Between a motor and its planetary gearbox sits this joining piece. Measured from the motor's face, the motor offers a centring pilot of 21.96 mm, 2 mm high, and M4 threads 8 mm deep on a 32 mm circle at 0, 90, 180 and 270 degrees; its toothed shaft runs forward along the axis. The gearbox is a steel tube, 52 mm outside and 46 mm in the bore, whose end stands at 2.5 mm. Four radial M4 screws come through the tube at 45 degrees to the motor's threads, 8 mm from the motor's face. A thrust washer, 45 mm across with a 12 mm hole, must rest against the part at 13 mm. It holds up the 1 kg motor and passes 0.3 Nm. We need 5,000 a year.

The loads are small, and the shape is a cup with lugs, which a die makes at once. Zinc casts it with only 2 degrees of draft and takes the threads directly. The seats are then turned.

A floor 3 mm thick centres on the motor's pilot with its 22 mm bore. Four M4 x 10 cap screws go through it and reach 7 mm into the motor, with their heads down in the 40.6 mm cup, clear of the washer. The rim is 52 mm across and 2.5 mm thick, and the tube butts against it. The spigot is 45.96 mm and slips into the tube.

The cup's wall is only 2.3 to 2.7 mm, too thin for the radial threads. Four lugs about 8 mm wide run inward to 15.5 mm from the axis and give each M4 screw over 7 mm of metal. Wall and lugs end level at 13 mm and back the washer.

The model, in CadQuery:

```python
"""Input flange."""

import math
import cadquery as cq

PITCH = {2.5: 0.45, 3: 0.5, 4: 0.7, 5: 0.8}  # metric coarse threads
CLEAR = {2.5: 2.7, 4: 4.5, 5: 5.5}  # clearance holes
DRILL_POINT = 118
EDGE, LEAD = 0.3, 0.5  # broken edge, lead-in chamfer
STOCK, CAST_R = 0.4, 0.5  # die castings: left for turning, radius of inside corners
DRAFT_ZINC = 2
SLIP = 0.04
FLANGE_WALL = 3
MOTOR_PILOT = 22
MOTOR_PCD = 32
GEAR_D = 52
INPUT_RIM = 2.5
RADIAL_Z = 5.5
RADIAL_ANGLES = (45, 135, 225, 315)
FLANGE_SEAT, FLANGE_SEAT_L, FLANGE_CUP = 46, 10.5, 40.6
LUG_W = 8
LUG_R = 15.5


def lean(depth, draft):
    return depth * math.tan(math.radians(draft))


def inside_corner(edge):
    """Whether an edge lies where a lug meets the floor or the wall of the cup."""
    x, y, z = edge.Center().toTuple()
    radius = math.hypot(x, y)
    across = abs(abs(x) - abs(y)) / math.sqrt(2)  # from the middle of the nearest lug
    on_floor = z < FLANGE_WALL + 0.01
    on_wall = radius > FLANGE_CUP / 2 - 2 and z < INPUT_L - 0.1
    return radius > LUG_R - 0.5 and across < LUG_W / 2 + 0.5 and (on_floor or on_wall)


def tapped_hole(size, thread, drilled):
    """The room of a blind tapped hole, from its chamfered mouth on the seat inward along X."""
    core = (size - PITCH[size]) / 2
    tip = core / math.tan(math.radians(DRILL_POINT / 2))
    return (
        cq.Workplane("XZ", origin=(SEAT_R, 0, INPUT_RIM + RADIAL_Z))
        .polyline([
            (EDGE, 0),
            (EDGE, size / 2 + 2 * EDGE),
            (-EDGE, size / 2),
            (-thread, size / 2),
            (-thread, core),
            (-drilled, core),
            (-drilled - tip, 0),
        ])
        .close()
        .revolve(360, (0, 0), (1, 0))
    )


SEAT_R = (FLANGE_SEAT - SLIP) / 2
INPUT_L = INPUT_RIM + FLANGE_SEAT_L
DEPTH = INPUT_L - FLANGE_WALL

flange = (
    cq.Workplane("XZ")
    .polyline([
        (MOTOR_PILOT / 2 + LEAD, 0),
        (GEAR_D / 2 - EDGE, 0),
        (GEAR_D / 2, EDGE),
        (GEAR_D / 2, INPUT_RIM),
        (SEAT_R, INPUT_RIM),
        (SEAT_R, INPUT_L - LEAD),
        (SEAT_R - LEAD, INPUT_L),
        (FLANGE_CUP / 2 + lean(DEPTH, DRAFT_ZINC), INPUT_L),
        (FLANGE_CUP / 2, FLANGE_WALL),
        (MOTOR_PILOT / 2, FLANGE_WALL),
        (MOTOR_PILOT / 2, LEAD),
    ])
    .close()
    .revolve(360, (0, 0), (0, 1))
)
flange = flange.edges().filter(
    lambda e: e.geomType() == "CIRCLE" and abs(e.radius() - FLANGE_CUP / 2) < 0.01
).fillet(CAST_R)

# lugs for the radial screws
lug_section = (
    cq.Sketch()
    .rect(SEAT_R - 1 - LUG_R, LUG_W + lean(DEPTH + STOCK, DRAFT_ZINC))
    .vertices()
    .fillet(1)
)
lug = (
    cq.Workplane("XY", origin=((LUG_R + SEAT_R - 1) / 2, 0, FLANGE_WALL))
    .placeSketch(lug_section)
    .extrude(DEPTH, taper=DRAFT_ZINC)
)
for angle in RADIAL_ANGLES:
    flange = flange.union(lug.rotate((0, 0, 0), (0, 0, 1), angle))
flange = flange.edges().filter(inside_corner).fillet(CAST_R)

screw_hole = cq.Workplane(obj=cq.Solid.makeCone(
    CLEAR[4] / 2,
    CLEAR[4] / 2 + lean(FLANGE_WALL + STOCK, 3.5),
    FLANGE_WALL + STOCK,
    cq.Vector(MOTOR_PCD / 2, 0, -STOCK),
))
for angle in range(0, 360, 90):
    flange = flange.cut(screw_hole.rotate((0, 0, 0), (0, 0, 1), angle))

radial_hole = tapped_hole(4, SEAT_R - LUG_R + 0.2, SEAT_R - LUG_R + 1)
for angle in RADIAL_ANGLES:
    flange = flange.cut(radial_hole.rotate((0, 0, 0), (0, 0, 1), angle))

result = flange
```
